This shaft brings a servo's torque to the two planet gears of a robot reducer. Stations run from the reducer's output face.

- Planets: 24 teeth, module 1.5, no shift, 6 mm wide from 4.5 mm, at 27.5 mm on both sides
- The shaft's front end enters through a 23 mm bore that ends at 65 mm
- Ball bearing 25 × 42 × 9 mm from 74 to 83 mm; seal lip on 25 mm, between 86 and 93 mm
- Motor face at 115 mm; motor shaft 19 h6, 35 or 40 mm long, to be gripped without play
- Gripped by a split ring, bore 22 mm, from 96 to 108 mm, kept on by a 2 mm pin at its middle
- Spur ratio 2:1
- 7.2 N m motor peak, 10.3 N m in an emergency stop, 3,000 rpm
- 1,500 needed each year

Half the planets' teeth gives 12, which would be undercut without a shift of about 0.3. I use 0.35, and that also suits the 27.5 mm centres. The pinion is one piece with the shaft and 22.05 mm across, so it passes the 23 mm bore. The 15 mm shank lies under the 15.3 mm tooth root and lets the hob run out; 10.3 N m twists it to only 16 MPa.

At the motor end a 19.02 mm socket, 35 mm deep, reaches to 73 mm, 2 mm past the longest motor shaft. Three slits split the sleeve into fingers. They bend at a 21 mm waist with about 1 mm of wall, so the ring's force goes into the grip. A 2.5 mm cross hole takes the pin.

It is 16MnCr5, turned from bar, hobbed and case hardened up to the sleeve, which stays soft enough to flex. Bearing seat, seal track and socket are ground.

The model, in CadQuery:

```python
"""Input shaft. z runs from its pinion end toward the motor; z = 0 lies 4 mm from the reducer's output face."""

import math
import cadquery as cq

MODULE = 1.5
PINION_TEETH, PINION_SHIFT = 12, 0.35
PRESSURE_ANGLE = 20
TOOTH_THINNING = 0.04  # on each gear, for backlash
DRILL_POINT = 140
BREAK = 0.3  # chamfer on the mouth of a hole
LEAD_IN = 0.5  # chamfer on a seat
INPUT_BORE = 25
INPUT_W = 9
INPUT_SEAT_D = INPUT_BORE + 0.012
SHAFT_CLIP = (23.9, 1.2, 4.4, 3, 2, 4.2)  # DIN 471 25 x 1.2
CLIP_PLAY = 0.1  # a groove is so much wider than its clip
CASE_AT = 5.5
NOSE_L = 24.5
FLANGE_T = 20
FLANGE_BACK = NOSE_L + FLANGE_T
CENTRE_HOLE_D, CENTRE_HOLE_L, CENTRE_CONE_D = 2, 4, 4
COVER_AT = CASE_AT + FLANGE_BACK
BEARING_Z = 24
MOTOR_SHAFT_D = 19
SHAFT_AT = 4
PINION_W = 8
PINION_D = MODULE * (PINION_TEETH + 2 + 2 * PINION_SHIFT)
SHANK_D, SHANK_END, SHOULDER_D = 15, 62, 27
SEAT_Z = COVER_AT + BEARING_Z - SHAFT_AT
COLLAR_AT = 96
COLLAR_W = 12
SLEEVE_D, SLEEVE_Z, SLEEVE_PLAY = 22, COLLAR_AT - SHAFT_AT, 0.05
WAIST_D, WAIST_W = 21, 3  # the sleeve's fingers bend here, clear of the collar
SHAFT_L = SLEEVE_Z + COLLAR_W
SOCKET_D = MOTOR_SHAFT_D + 0.02  # F6: the motor's h6 shaft slides in, under the pressed bearing too
SOCKET_L, SOCKET_FILLET = 35, 0.8  # its floor lies 42 behind the motor's face
SLITS, SLIT_W, SLIT_L, SLIT_ANGLE = 3, 1, 11.5, -90
SLEEVE_HOLE = 2.5
SHAFT_OUTSIDE = [(PINION_D, 0, LEAD_IN), (PINION_D, PINION_W, LEAD_IN), (SHANK_D, PINION_W), (SHANK_D, SHANK_END), (SHOULDER_D, SHANK_END + (SHOULDER_D - SHANK_D) / 2),
                 (SHOULDER_D, SEAT_Z), (INPUT_SEAT_D, SEAT_Z), (INPUT_SEAT_D, SLEEVE_Z, 0.8), (SLEEVE_D - SLEEVE_PLAY, SLEEVE_Z), (SLEEVE_D - SLEEVE_PLAY, SHAFT_L, BREAK)]


def polar(radius, angle):
    return radius * math.cos(math.radians(angle)), radius * math.sin(math.radians(angle))


def turned(points):
    """A turned piece from its (diameter, z, chamfer) corners."""
    outline = []
    for k, (d, z, *edge) in enumerate(points):
        corner = cq.Vector(d / 2, z)
        if edge:
            for near in (points[k - 1], points[(k + 1) % len(points)]):
                toward = cq.Vector(near[0] / 2, near[1]) - corner
                outline.append(corner + toward.normalized() * edge[0])
        else:
            outline.append(corner)
    return cq.Workplane("XZ").polyline(outline).close().revolve(360, (0, 0), (0, 1))


def ring(bore, outside, z, width):
    return cq.Workplane("XY", origin=(0, 0, z)).circle(outside / 2).circle(bore / 2).extrude(width)


def point_length(d):
    return d / 2 / math.tan(math.radians(DRILL_POINT / 2))


def centre_hole():
    """A centre hole with a 60 degree cone, from z = 0 up."""
    cone = (CENTRE_CONE_D - CENTRE_HOLE_D) / 2 * math.sqrt(3)
    return turned([(0, 0), (CENTRE_CONE_D, 0), (CENTRE_HOLE_D, cone), (CENTRE_HOLE_D, CENTRE_HOLE_L),
                   (0, CENTRE_HOLE_L + point_length(CENTRE_HOLE_D))])


def flank(module, teeth, shift, thinning, tip_d):
    """(radius, degrees from the tooth's middle) along an involute flank, from the base circle to the tip."""
    pressure = math.radians(PRESSURE_ANGLE)
    base = module * teeth / 2 * math.cos(pressure)
    half = (math.pi / 2 + 2 * shift * math.tan(pressure) - thinning / module) / teeth + math.tan(pressure) - pressure
    last = math.sqrt((tip_d / 2 / base) ** 2 - 1)
    return [(base * math.hypot(1, roll), math.degrees(half - roll + math.atan(roll))) for roll in (last * math.sqrt(k / 6) for k in range(7))]


def toothed(module, teeth, tip_d, root_d, shift=0, thinning=0):
    """The outline of a gear or spline, with a gap on +x."""
    side = flank(module, teeth, shift, thinning, tip_d)
    root, foot, step = root_d / 2, side[0][1], 360 / teeth
    outline = cq.Workplane("XY").moveTo(*polar(root, step / 2 - foot))
    for middle in ((k + 0.5) * step for k in range(teeth)):
        rising, falling = ([polar(r, middle + way * a) for r, a in side] for way in (-1, 1))
        outline = (
            outline.lineTo(*rising[0])
            .spline(rising[1:], includeCurrent=True)
            .threePointArc(polar(tip_d / 2, middle), falling[-1])
            .spline(falling[-2::-1], includeCurrent=True)
            .lineTo(*polar(root, middle + foot))
            .threePointArc(polar(root, middle + step / 2), polar(root, middle + step - foot))
        )
    return outline.close()


def tooth_gaps(module, teeth, blank_d, width, shift=0, thinning=TOOTH_THINNING):
    """What the hob takes from a blank."""
    gear = toothed(module, teeth, blank_d + 0.2, module * (teeth - 2.5 + 2 * shift), shift, thinning).extrude(width)
    return cq.Workplane("XY").circle(blank_d / 2 + 1).extrude(width).cut(gear)


socket = (
    cq.Workplane("XY", origin=(0, 0, SHAFT_L - SOCKET_L))
    .circle(SOCKET_D / 2)
    .extrude(SOCKET_L)
    .faces("<Z")
    .edges()
    .fillet(SOCKET_FILLET)
)
# the slits let the collar close the sleeve on the motor's shaft
slits = (
    cq.Workplane("XY", origin=(0, 0, SHAFT_L))
    .polarArray(SLEEVE_D / 2, SLIT_ANGLE, 360, SLITS)
    .rect(SLEEVE_D / 2, SLIT_W)
    .extrude(-SLIT_L)
)
sleeve_hole = cq.Workplane("XZ", origin=(0, 0, SLEEVE_Z + COLLAR_W / 2)).circle(SLEEVE_HOLE / 2).extrude(-SLEEVE_D)

shaft = (
    turned([(0, 0), *SHAFT_OUTSIDE, (0, SHAFT_L)])
    .cut(socket)
    .faces(">Z")
    .edges(cq.selectors.RadiusNthSelector(0))
    .chamfer(BREAK)
    .cut(ring(SHAFT_CLIP[0], INPUT_BORE + 1, SEAT_Z + INPUT_W, SHAFT_CLIP[1] + CLIP_PLAY))
    .cut(ring(WAIST_D, INPUT_BORE, SLEEVE_Z, WAIST_W))
    .cut(centre_hole())
    .cut(tooth_gaps(MODULE, PINION_TEETH, PINION_D, PINION_W, PINION_SHIFT))
    .cut(slits)
    .cut(sleeve_hole)
)

result = shaft
```
